The robot's wrist swings between two fork arms. This part carries it on one side, and a small drive shaft runs through its middle at up to 5500 rpm.

Measure outward from the wrist's centre along the swing axis. The wrist housing ends in a face at 61, with a Ø45 bore and six M3 threads on a 52.5 circle. The fork's bearing, 60 × 78 × 10, lies from 66 to 76, and its inner ring has to turn with the wrist. The shaft is Ø8. Its gear, with an 18 hub, ends at 62.5; its pulley starts at 86.2. A 1 mm shim lies against each. The shaft runs in two 608 bearings (8 × 22 × 7), with an 8 × 18 × 5 lip seal to keep the gear's grease from the belt.

Allow 350 N across the axis: 12 kg in a 3 g stop. Fitted from outside; 400 a year.

Several bearing seats have to share one axis, so this is a turned part. C45 is ample for 350 N. It is blackened, and the fork bearing's seat is ground.

A 44.96 spigot, 2 long, centres it in the housing. The seat is 60.02, so the inner ring is tight, and a Ø65 shoulder at 76 stops it. Six M3 screws go right through, with their heads sunk 4.2 in the outer end.

The 608 seats start at 63.5 and 78.2, as far apart as gear, pulley and shims allow. The lip seal sits between them in an 18 bore. The outer bearing stands 0.2 proud of the end at 85, so the shim touches the bearing and not the trunnion. A Ø40 recess at the inner end makes room for the gear's hub.

The part in CadQuery (millimetres):

```python
"""Trunnion."""

import cadquery as cq

CLEAR = {3: 3.4, 4: 4.5, 5: 5.5, 6: 6.6, 8: 9, 10: 11, 12: 13.5, 14: 15.5}
PILOT_PLAY = 0.04
PRESS = 0.02
LEAD_IN = 0.5

PULLEY_WIDTH = 12.6
WRIST_BELT_Y = 92.5
SUPPORT_BEARING = (60, 78, 10)
SUPPORT_Y = -66
NEAR_HUB_Y = (-61, -26)
HUB_BORE = 45
J6_MODULE = 1
J6_PINION_TEETH = 21
J6_WHEEL_TEETH = 64
J6_SHAFT_AT = (-J6_MODULE * (J6_PINION_TEETH + J6_WHEEL_TEETH) / 2, 0)
MITRE = dict(module=1.25, teeth=20, face=5.5, back=20, hub=18, screw=16.8, key=15)
CROSS_BEARING = (8, 22, 7)
SHIM = 1
TRUNNION_SCREWS = (52.5, 6, 30)  # pitch circle, count, start angle
TRUNNION_END = -85

TRUNNION_FACE, TRUNNION_BACK, TRUNNION_SHOULDER = -NEAR_HUB_Y[0], -TRUNNION_END, SUPPORT_BEARING[2] - SUPPORT_Y
TRUNNION_SEAT_D = SUPPORT_BEARING[0] + PRESS  # ground to m5
APEX = -J6_SHAFT_AT[0]
INNER_BEARING = APEX + MITRE["back"] + SHIM
OUTER_BEARING = WRIST_BELT_Y - PULLEY_WIDTH / 2 - SHIM - CROSS_BEARING[2]  # as far apart as gear and pulley allow
INNER_SEAT = INNER_BEARING + CROSS_BEARING[2]
CROSS_SEAL = 8, 18, 5  # between the two sealed bearings; its lip faces the gears, and keeps their grease from the belt
CROSS_SEAL_SEAT = OUTER_BEARING - CROSS_SEAL[2] - 0.5

pilot_r = (HUB_BORE - PILOT_PLAY) / 2
seat_r = TRUNNION_SEAT_D / 2
bearing_r = CROSS_BEARING[1] / 2
seal_r = CROSS_SEAL[1] / 2

# The outline (radius, height), with its outside corners chamfered
TRUNNION_STEPS = [
    # pilot
    (20, TRUNNION_FACE - 2 + LEAD_IN),
    (20 + LEAD_IN, TRUNNION_FACE - 2),
    (pilot_r - LEAD_IN, TRUNNION_FACE - 2),
    (pilot_r, TRUNNION_FACE - 2 + LEAD_IN),
    (pilot_r, TRUNNION_FACE),
    # support bearing seat
    (seat_r - LEAD_IN, TRUNNION_FACE),
    (seat_r, TRUNNION_FACE + LEAD_IN),
    (seat_r, TRUNNION_SHOULDER),
    # flange
    (32.5 - LEAD_IN, TRUNNION_SHOULDER),
    (32.5, TRUNNION_SHOULDER + LEAD_IN),
    (32.5, TRUNNION_BACK - LEAD_IN),
    (32.5 - LEAD_IN, TRUNNION_BACK),
    # outer bearing
    (bearing_r + LEAD_IN, TRUNNION_BACK),
    (bearing_r, TRUNNION_BACK - LEAD_IN),
    (bearing_r, OUTER_BEARING),
    # seal
    (seal_r + LEAD_IN, OUTER_BEARING),
    (seal_r, OUTER_BEARING - LEAD_IN),
    (seal_r, CROSS_SEAL_SEAT),
    # bore between the seal and the inner bearing
    (7.5 + LEAD_IN, CROSS_SEAL_SEAT),
    (7.5, CROSS_SEAL_SEAT - LEAD_IN),
    (7.5, INNER_SEAT + 1 + LEAD_IN),
    (7.5 + LEAD_IN, INNER_SEAT + 1),
    (9.5, INNER_SEAT + 1),
    (9.5, INNER_SEAT),
    # inner bearing
    (bearing_r, INNER_SEAT),
    (bearing_r, INNER_BEARING + LEAD_IN),
    (bearing_r + LEAD_IN, INNER_BEARING),
    (20, INNER_BEARING),
]

screw_circle, screw_count, screw_start = TRUNNION_SCREWS

result = (
    cq.Workplane("XZ")
    .polyline(TRUNNION_STEPS)
    .close()
    .revolve(360, (0, 0, 0), (0, 1, 0))
    # screw holes and head seats
    .copyWorkplane(cq.Workplane("XY", origin=(0, 0, TRUNNION_BACK)))
    .polarArray(screw_circle / 2, screw_start, 360, screw_count)
    .cboreHole(CLEAR[3], 6, 4.2)
)
```
